The four motor arms of a test drone are clamped between two level plates, and this is the upper one; 20 are needed a year at low cost. Measured from the craft's centre with x rearward, M3 arm bolts come up from below at (-37.8, ±32.2), (-23, ±13.3) and (53, ±12.3) mm, and M3 screws for the speed controllers on a 30.5 mm square centred at x = 20. No spanner reaches above the plate once the controllers are in, and their live undersides come within 3.4 mm of it. M3 standoffs stand on top at (-72, ±24), (-14, ±32.5) and (64.5, ±32.2), held from below, and a small capacitor holder is screwed down from above at (71, ±10.5). Four 5 mm motor-lead sleeves rise past each side between x = 5 and 35, into a shell about 76 mm wide inside that starts just above the plate, and sensor leads rise near x = -50 on the centreline. Each arm lifts with up to 27 N at its motor, up to 166 mm from its first bolt.

The plate is flat and sits close under live boards, so I rout it from 3 mm phenolic laminate, which insulates and is cheap at this number.

Twelve holes are 4.2 mm, for M3 press nuts: six for the arm bolts, four for the controller screws and two for the capacitor holder. Each screw then tightens from one side. The six standoff holes are plain 3.2 mm clearance.

The outline is 156 mm long and 74 mm wide, which keeps it within the shell's width. Between x = 2 and 40 each edge steps in to 24 mm from the centreline. That 13 mm notch lets the four sleeves rise side by side inside the shell.

A 24 x 22 mm window at x = -49 passes the sensor leads. A second one, 44 x 20 mm, saves weight between the controller screws and leaves 3 mm of laminate beside the holes for their nuts. Corners have a 4 mm radius, which suits the router.

The model, in build123d:

```python
"""Middle plate."""

import math
from build123d import *

def sin(a): return math.sin(math.radians(a))


def cos(a): return math.cos(math.radians(a))


SIDES = (-1, 1)  # left, right
AX, AY = 140, 163  # motor axes from the centre
ARM_ANGLE = {-1: 52, 1: 60}  # front and rear arms, from the long axis
M3_HOLE = 3.2
CLINCH_HOLE = 4.2
ARM_BOLTS = {-1: (166, 190), 1: (151, 174)}
PLATE_T = 3
PLATE_W = 37
KEY_WINDOW = (17, 0, 44, 20)


def both(points):
    """Each point on the left and on the right."""
    return [(p[0], s * p[1], *p[2:]) for p in points for s in SIDES]


def outline(half):
    """A closed outline from its half on one side of the X axis."""
    return [(x, -y) for x, y in half] + [(x, y) for x, y in reversed(half)]


def on_arm(end, along):
    return (end * (AX - along * cos(ARM_ANGLE[end])), AY - along * sin(ARM_ANGLE[end]))


NUT_BOLTS = both([on_arm(-1, ARM_BOLTS[-1][0]), on_arm(-1, ARM_BOLTS[-1][1]), on_arm(1, ARM_BOLTS[1][1])])
REAR_POSTS = both([on_arm(1, ARM_BOLTS[1][0])])
NOSE_POSTS = both([(-72, 24)])
WAIST_POSTS = both([(-14, 32.5)])
STACK_X = 20
STACK_PITCH = 30.5
STACK_SCREWS = both([(STACK_X + s * STACK_PITCH / 2, STACK_PITCH / 2) for s in SIDES])
CRADLE_SCREWS = both([(71, 10.5)])
MIDDLE_OUTLINE = [(-68, 16), (-78, 19), (-78, 30), (-55, PLATE_W), (-4, PLATE_W), (2, 24), (40, 24), (47, PLATE_W), (71, PLATE_W), (78, 26)]  # the motor leads rise through the notch in each side
MIDDLE_WINDOWS = [(-49, 0, 24, 22), KEY_WINDOW]


def rounded(points, radius):
    with BuildSketch() as shape:
        Polygon(*points, align=None)
        fillet(shape.vertices(), radius)
    return shape.sketch


half = MIDDLE_OUTLINE
thickness = PLATE_T
windows = MIDDLE_WINDOWS
screws = REAR_POSTS + NOSE_POSTS + WAIST_POSTS
nuts = NUT_BOLTS + STACK_SCREWS + CRADLE_SCREWS

with BuildPart() as plate:
    with BuildSketch():
        add(rounded(outline(half), 4))
        for x, y, length, width in windows:
            with Locations((x, y)):
                RectangleRounded(length, width, 4, mode=Mode.SUBTRACT)
    extrude(amount=thickness)
    with Locations(*screws):
        Hole(M3_HOLE / 2)
    with Locations(*nuts):
        Hole(CLINCH_HOLE / 2)

result = plate.part
```
